We need one inner ceiling panel for the tapering tail of a cabin. It covers the left side from the crown to 43° down.

Datum: the cabin's axis, at the middle of the last full-size frame.
- That frame is 50 mm wide, and its inside has a radius of 1,881.9. The next bay's lining ends 3 mm ahead of the frame's middle.
- The small end frame is 1,925 further aft, also 50 wide. It reaches from radius 1,370 to 1,460 about a centre 450 above the axis. The panel meets its side.
- Similar panels adjoin at the crown and at 43°.

Both frames are aluminium and take short welds. The panel carries itself, in jolts of up to 3 g, and a hand's push. It also steadies the rim of a partition, which stands on the floor 1,600 aft of the datum and is stitch-welded to it. People see it from below. Two a year.

Straight lines between equal angles on the two circles form an oblique cone. Such a surface unrolls flat, so a laser-cut blank can be rolled to shape without stretching. That avoids a press tool for two panels a year.

The material is 5052-H32, 1.5 mm thick, which welds to the frames. The panel weighs about 9 kg, so 3 g means 0.27 kN, spread over both ends.

At the wide end its outer face has a radius of 1,881.8, just inside the frame, and starts 3 mm from the frame's middle. That leaves a 6 mm joint to the next bay. At the small end the radius is 1,380. The edge then meets the side of the end frame 10 mm outside its inner face, where it can be welded.

Each long edge stands back by half a joint. The gap to a neighbour is 6 mm at the wide end and narrows to about 4.

The part in CadQuery (millimetres):

```python
"""Tail crown lining left.

X runs to the right, Y forward and Z up. The origin lies on the cabin's axis, 3,800 ahead of the datum: the last full-size frame is at y = -3800.
"""

import math
import cadquery as cq

RADIUS, AXIS_Z, SKIN_T, LINING_T, FIT_UP = 1975, 3150, 3, 1.5, 0.1
HOOP_D = 90
HOOP_W = 50
HOOP_R = RADIUS - SKIN_T - FIT_UP - HOOP_D / 2
FIRST_HOOP = -3800
END_RADIUS = 1460
END_AXIS_Z = 3600
TAIL_HOOP = -5725
CONE_STEP = 10
GORES = {"crown": (0, 43), "side": (43, 81), "flank": (81, 140)}     # degrees from the crown
LINING_R, LINING_GAP = HOOP_R - HOOP_D / 2 - FIT_UP, 6


def polar(radius, angle):
    return radius * math.cos(math.radians(angle)), radius * math.sin(math.radians(angle))


def on_ring(y, radius, z, angle):
    """A point on a ring about Y; the angle counts from the crown toward +X."""
    up, across = polar(radius, angle)
    return cq.Vector(across, y, z + up)


END_RISE = END_AXIS_Z - AXIS_Z

gore = "crown"
side = -1

# A cone's lining runs from the inside of its hoop to the side of the end hoop.
rings = [
    (TAIL_HOOP + HOOP_W / 2 + FIT_UP, END_RADIUS - HOOP_D + CONE_STEP, END_RISE),
    (FIRST_HOOP - LINING_GAP / 2, LINING_R, 0),
]
gap = math.degrees(LINING_GAP / LINING_R)
first, last = sorted(side * a for a in GORES[gore])
first, last = first + gap / 2, last - gap / 2
middle = (first + last) / 2

# Sheet that is rolled from ring to ring; the rings lie on its outer face.
arcs = [cq.Edge.makeThreePointArc(*(on_ring(*ring, a) for a in (first, middle, last))) for ring in rings]
face = cq.Face.makeRuledSurface(*arcs)
outward = face.normalAt().dot(on_ring(0, 1, 0, middle)) > 0

result = cq.Workplane(obj=face.thicken(-LINING_T if outward else LINING_T))
```
